In an indexing head, a plate bolted to the spindle's rear end bears on the body and keeps the spindle from moving forward. The spacer between plate and spindle sets the end float.

1. Target float is 0.01 mm, set on each head at assembly and restored after wear.
2. The nominal gap between spindle end and plate is 2 mm.
3. The spindle's end face has a 63 mm bore and a 96 mm outside diameter. The plate's recess fits the same 96 mm.
4. Six M8 screws pass through on an 80 mm circle, the first at 0 degrees, with a 6 mm dowel on the same circle at 30 degrees.
5. To pull the plate off, two M8 jacking screws in it push forward at 90 and 270 degrees on that circle.
6. Yearly need: 600.

Float has to be set to a hundredth on every head, so the spacer is a plain flat ring that a surface grinder can bring to size. Grinding it thinner brings the plate nearer the body and takes up wear. That is far easier than regrinding the plate or the spindle.

It only sees compression under the screws, so mild DC01 sheet is enough. A laser cuts the outline and all the holes in one go, and both faces are then ground parallel to a nominal 2 mm.

The outside is 95 mm and the bore 63.5 mm, so the ring never touches the recess wall and, once centred, doesn't narrow the passage. Screw holes are 9 mm and the dowel hole 6.6 mm. Both are loose, because the dowel locates the plate and not the shim. The ring can therefore slip 0.3 mm or a little more sideways, and its bore has only 0.25 mm to spare all round, so centre it by feel through the passage before the screws are tightened. At 90 and 270 degrees I leave the ring solid, to give the jacking screws something to push on.

The part in OpenSCAD (millimetres):

```openscad
// End-float shim.

$fn = 192;

CLEAR = [[4, 4.5], [5, 5.5], [6, 6.6], [8, 9], [10, 11], [12, 12.5]];

BORE = 63;
TAIL_D = 96;
SHIM_D = [BORE + 0.5, TAIL_D - 1];
SHIM_T = 2;  // ground at fitting for 0.01 of end float, and again to take up wear
PLATE_PCD = 80;
DOWEL = 6;
PLATE_DOWEL = 30;  // angle on PLATE_PCD

module polar(r, angle) {
    rotate(angle) translate([r, 0]) children();
}

module circle_of(d, count, start = 0) {
    for (k = [0 : count - 1])
        polar(d / 2, start + 360 * k / count) children();
}

linear_extrude(SHIM_T)
    difference() {
        circle(d = SHIM_D[1]);
        circle(d = SHIM_D[0]);
        circle_of(PLATE_PCD, 6) circle(d = lookup(8, CLEAR));
        polar(PLATE_PCD / 2, PLATE_DOWEL) circle(d = lookup(DOWEL, CLEAR));
    }
```
